Needed: 60 large gears a year, one for each washing cart, to turn its column at a fifth of the pinion's speed. The pinion has 18 teeth of module 2.5 and runs 135 mm from the column's axis; its 20 mm face is centred 26 mm below the lower bearing's inner ring. The gear sits on a 60 mm shaft with an 18 × 7 × 50 key, and must pass the clamping force from that ring to a shaft nut 54 mm below. Screw heads reach 5.4 mm below the ring at 66 mm radius, and four posts leave 290 mm of diameter. A 12 mm inductive switch looks down at 94 mm radius and needs one home mark, a quarter turn clockwise from the key as seen from above. Torque peaks at 300 N m, in damp air.

Five times 18 gives 90 teeth, 225 mm on the pitch circle and 230 over the tips. At 300 N m the tooth force is 300 / 0.1125 = 2.7 kN. On an 18 mm face that means roughly 135 MPa at the tooth root, easy for C45, which also hobs well. Zinc plating covers the damp, except on the working flanks, where it wears off; these are kept greased.

The blank is turned, drilled, hobbed and broached. The 78 mm hub is 54 mm long and acts as the spacer between ring and nut. It stands 17 mm above the rim, which keeps the web clear of the screw heads. The key bears with about 90 MPa on its straight flanks.

Eight 25 mm holes lighten the web. A single 17 mm hole at 94 mm radius is the home mark; it is wider than the switch, so the signal drops out cleanly.

CAD program (CadQuery, mm):

```python
"""Slew gear.

z points up from the underside of the rim; the bearing's inner ring lies at z = 35, and the key on +x.
"""

from math import acos, cos, degrees, pi, radians, sin, tan
import cadquery as cq


def polar(radius, angle):
    return radius * cos(radians(angle)), radius * sin(radians(angle))


BEARING_D = 60
MODULE = 2.5
GEAR_TEETH = 90
GEAR_W = 18
BACKLASH = 0.15
GEAR_HUB = (-19, 35)
GEAR_KEY = (18, 7, 50)
GEAR_HUB_D, GEAR_HOLES_R, GEAR_MARK_R, GEAR_MARK_D, GEAR_KEYWAY = 78, 68, 94, 17, BEARING_D / 2 + 2.3
GEAR_BORE = [(BEARING_D / 2 + 0.02 + lead_in, z) for lead_in, z in ((1, GEAR_HUB[0]), (0, GEAR_HUB[0] + 1), (0, GEAR_HUB[1] - 1), (1, GEAR_HUB[1]))]


def involute_gear(teeth):
    """The outline of a 20 degree spur gear with a tooth on +x."""
    pitch = MODULE * teeth / 2
    base, tip, root = pitch * cos(radians(20)), pitch + MODULE, pitch - 1.25 * MODULE
    roll = lambda r: tan(acos(base / r)) - acos(base / r)
    half = lambda r: degrees((pi * MODULE / 2 - BACKLASH) / 2 / pitch + roll(pitch) - roll(r))
    radii = [root + (tip - root) * k / 4 for k in range(5)]
    step = 360 / teeth
    sketch = cq.Workplane("XY").moveTo(*polar(root, -half(root)))
    for angle in (step * k for k in range(teeth)):
        sketch = (
            sketch
            .spline([polar(r, angle - half(r)) for r in radii[1:]], includeCurrent=True)
            .threePointArc(polar(tip, angle), polar(tip, angle + half(tip)))
            .spline([polar(r, angle + half(r)) for r in radii[-2::-1]], includeCurrent=True)
            .threePointArc(polar(root, angle + step / 2), polar(root, angle + step - half(root)))
        )
    return sketch.close()


hub_length = GEAR_HUB[1] - GEAR_HUB[0]
hub_plane = cq.Workplane("XY", origin=(0, 0, GEAR_HUB[0]))

hub = hub_plane.circle(GEAR_HUB_D / 2).extrude(hub_length)
bore = (
    cq.Workplane("XZ")
    .polyline([(0, GEAR_HUB[0]), *GEAR_BORE, (0, GEAR_HUB[1])])
    .close()
    .revolve(360, (0, 0, 0), (0, 1, 0))
)
keyway = hub_plane.box(GEAR_KEYWAY, GEAR_KEY[0], hub_length, centered=(False, True, False))
holes = cq.Workplane("XY").polarArray(GEAR_HOLES_R, 0, 360, 8).circle(25 / 2).extrude(GEAR_W)
# the home switch's mark, wider than its field
mark = cq.Workplane("XY").center(0, -GEAR_MARK_R).circle(GEAR_MARK_D / 2).extrude(GEAR_W)

result = (
    involute_gear(GEAR_TEETH)
    .extrude(GEAR_W)
    .union(hub)
    .cut(bore)
    .cut(keyway)
    .cut(holes)
    .cut(mark)
)
```
